- Job: the turning top of a small outrunner motor. It joins shaft, magnet ring and propeller, and lets cooling air through.
- Turns clockwise seen from above, at 18,500 rpm; 42 mN·m peak, 3.7 N pull.
- Heights are from the motor's mounting face.
- Shaft: 2.012 mm, from a 2.6 mm collar whose top is at 12.7 up to 18.7. Its set screw is M1.6 x 2.
- Steel ring: 23 mm outside, 21.4 mm bore, top at 12.2.
- Inside it, 14 magnets, each 21° wide, with their tops at 11.1; they must be evenly spaced.
- Coils reach up to 12.2, within radius 8.5.
- Bearing tube: stands still, 7 mm across, top at 12.4. The shaft's collar rides on the upper bearing, which lies flush in it.
- Propeller: sits at 15.5, with a 5.1 mm bore in a 6 mm hub. Its nut is M5 x 0.8, left-hand, and reaches down to 3.5 mm above the seat.
- Crashes strike the propeller. 6,000 a year.

Everything here must run true to one axis, so the bell is turned from bar with the propeller stub in one piece; a separate adapter would add run-out. Crashes bend the stub, so the alloy is 7075-T6. Where the shaft bore meets the thread, the wall is only about 1 mm.

The stub is 5 mm across and 10 mm long, with a left-hand M5 thread on its top 7 mm. Drag on a clockwise propeller then tightens the nut. The shaft bore is 2.00 mm for a 0.012 mm press fit, and the floor at 12.7 stops on the shaft's collar. A small radial hole takes a set screw as a second lock; it opens into a window, where a key can reach it.

Below, a 21.44 mm spigot presses into the steel ring. Fourteen milled teeth, 0.8 mm high, leave gaps of 21.5° that space the 21° magnets. Four large windows and four 3.2 mm holes let air through to the coils.

CAD program (CadQuery, mm):

```python
"""Rotor bell CW."""

import math
import cadquery as cq

MOTOR_D = 23
SEAT_Z = 15.5
STUB_D = 5
STUB_L = 10
TUBE_TOP = 12.4
SHAFT_D = 2
SHAFT_GRIP = 6
SHAFT_COLLAR = (2.6, 0.3)  # the press stops on it, and it rides on the upper bearing's inner ring
STATOR_D = 18
POLES = 14
MAGNET_ARC = 21
COMB_H, COMB_ARC = 0.8, MAGNET_ARC + 0.5  # teeth on the bell space the magnets
RING_TOP = 12.2
RING_BORE = 21.4
RING_PRESS = 0.04
SPIGOT_Z, BELL_BORE, BELL_FLOOR, BELL_RIM, SEAT_D = 11.1, 19.6, TUBE_TOP + SHAFT_COLLAR[1], 13.1, 9  # spigot's end, bore, floor, sill of the windows at the rim, propeller seat
COMB_Z = SPIGOT_Z - COMB_H
VENT_TIP, VENT_R, VENT_FLARE, PORT_R, PORT_D = 5.3, 1.7, 36, 8, 3.2
GRUB_D = 1.6
GRUB_Z = 13.95


def polar(r, angle):
    return (r * math.cos(math.radians(angle)), r * math.sin(math.radians(angle)))


def vent():
    """A large window of the bell, on +x, run out past the rim."""
    tip = VENT_TIP - VENT_R / math.sin(math.radians(VENT_FLARE))
    x, y = polar(13, VENT_FLARE)
    return (
        cq.Workplane("XY")
        .polyline([(tip, 0), (tip + x, -y), (tip + x, y)])
        .close()
        .extrude(STUB_L)
        .edges("|Z and <X")
        .fillet(VENT_R)
    )


def vent_opening():
    """Where that window goes right through, inside the rim."""
    inside = cq.Workplane("XY").circle(BELL_BORE / 2 - 0.2).extrude(STUB_L)
    return (
        vent()
        .intersect(inside)
        .edges("|Z")
        .filter(lambda e: e.Center().x > VENT_TIP and abs(e.Center().y) > 1)
        .fillet(1.3)
    )


BELL_OUTSIDE = [(STUB_D / 2 - 0.5, SEAT_Z + STUB_L), (STUB_D / 2, SEAT_Z + STUB_L - 0.5), (STUB_D / 2, SEAT_Z), (SEAT_D / 2, SEAT_Z),
                (MOTOR_D / 2, BELL_RIM + 0.4), (MOTOR_D / 2, RING_TOP)]
SPIGOT_D = RING_BORE + RING_PRESS
COMB_D = SPIGOT_D - 0.3

bell = (
    cq.Workplane("XZ")
    .polyline([(0, SEAT_Z + STUB_L), *BELL_OUTSIDE, (SPIGOT_D / 2, RING_TOP), (SPIGOT_D / 2, SPIGOT_Z + 0.3), (COMB_D / 2, SPIGOT_Z),
               (COMB_D / 2, COMB_Z), (BELL_BORE / 2, COMB_Z), (BELL_BORE / 2, BELL_FLOOR), (0, BELL_FLOOR)])
    .close()
    .revolve(360, (0, 0, 0), (0, 1, 0))
)

magnet_gap = (
    cq.Workplane("XY", origin=(0, 0, COMB_Z))
    .polyline([polar(r, s * COMB_ARC / 2) for r, s in ((STATOR_D / 2, -1), (MOTOR_D / 2, -1), (MOTOR_D / 2, 1), (STATOR_D / 2, 1))])
    .close()
    .extrude(COMB_H)
)
for i in range(POLES):
    bell = bell.cut(magnet_gap.rotate((0, 0, 0), (0, 0, 1), i * 360 / POLES))

floor = cq.Workplane("XY", origin=(0, 0, BELL_FLOOR))
bell = bell.cut(floor.circle(SHAFT_D / 2).extrude(SHAFT_GRIP + 0.5))
bell = bell.cut(floor.circle(0.9).extrude(SHAFT_GRIP + 1.2))

window = vent().translate((0, 0, BELL_RIM))
opening = vent_opening().translate((0, 0, BELL_FLOOR))
for angle in (0, 90, 180, 270):
    bell = bell.cut(window.rotate((0, 0, 0), (0, 0, 1), angle))
    bell = bell.cut(opening.rotate((0, 0, 0), (0, 0, 1), angle))

bell = bell.cut(floor.polarArray(PORT_R, 45, 360, 4).circle(PORT_D / 2).extrude(STUB_L))
bell = bell.cut(cq.Workplane("YZ").center(0, GRUB_Z).circle(GRUB_D / 2).extrude(VENT_TIP))

result = bell
```
